This beam forms one long edge of the welded frame under a fixture table, 1,143 mm from outside corner to outside corner, and at each end it meets a rail at 90° that will use the same section. A seat bar 22 mm wide is welded along the middle of its top, and leg pads 138 mm square sit under both corners, flush with the frame's outer faces, so it spans 1,005 mm between leg centres. It carries 1.5 kN spread along its length and may sag no more than 0.1 mm; the shop is indoors and dusty, the frame is stress relieved after welding, and 2,000 beams are needed a year.

Sag decides the section, not strength. I choose stock rectangular tube, 100 × 60 × 4 mm, in S235 and stand it on edge. Its second moment is about 1.56 × 10⁶ mm⁴, so 1.5 kN over 1,005 mm sags 0.06 mm, at a stress of only 6 MPa. Laid flat, the same tube would sag about 0.14 mm and fail.

The 60 mm width also gives the seat bar a flat landing, with room for a weld on each side.

Both ends are sawn at 45°, so the outer face is 1,143 mm long and the inner face 1,023 mm. The mitres close the tube ends against the rails without separate caps. A closed tube would trap hot gas during welding and stress relief, so a 6 mm vent goes through the bottom wall at mid-length, out of sight and away from falling dust.

The part in FreeCAD (millimetres):

```python
"""Side beam."""

import FreeCAD as App
import Part
from FreeCAD import Vector

IN = 25.4
TUBE_W, TUBE_H, TUBE_R = 60, 100, 6
WALL, VENT_D = 4, 6
FRAME_L = 45 * IN
length = FRAME_L
mitred = True


def rounded_bar(l, w, h, r):
    """Bar along X, centred on the origin, with its long edges rounded."""
    bar = Part.makeBox(l, w, h, Vector(-l / 2, -w / 2, -h / 2))
    return bar.makeFillet(r, [e for e in bar.Edges if e.BoundBox.XLength > l / 2])


# the stock is longer than the beam where the mitres trim it
stock = length + 2 * TUBE_W if mitred else length
tube = rounded_bar(stock, TUBE_W, TUBE_H, TUBE_R).cut(
    rounded_bar(stock, TUBE_W - 2 * WALL, TUBE_H - 2 * WALL, TUBE_R - WALL)
)

if mitred:
    mid = (length - TUBE_W) / 2  # half length on the centre line
    outline = Part.makePolygon([
        Vector(-mid - TUBE_W, -TUBE_W, -TUBE_H),
        Vector(mid + TUBE_W, -TUBE_W, -TUBE_H),
        Vector(mid - TUBE_W, TUBE_W, -TUBE_H),
        Vector(-mid + TUBE_W, TUBE_W, -TUBE_H),
        Vector(-mid - TUBE_W, -TUBE_W, -TUBE_H),
    ])
    tube = tube.common(Part.Face(outline).extrude(Vector(0, 0, 2 * TUBE_H)))

# welding vent
vent = Part.makeCylinder(VENT_D / 2, 2 * WALL, Vector(0, 0, -TUBE_H / 2 - WALL / 2))
tube = tube.cut(vent)

result = tube
Part.show(result)
```
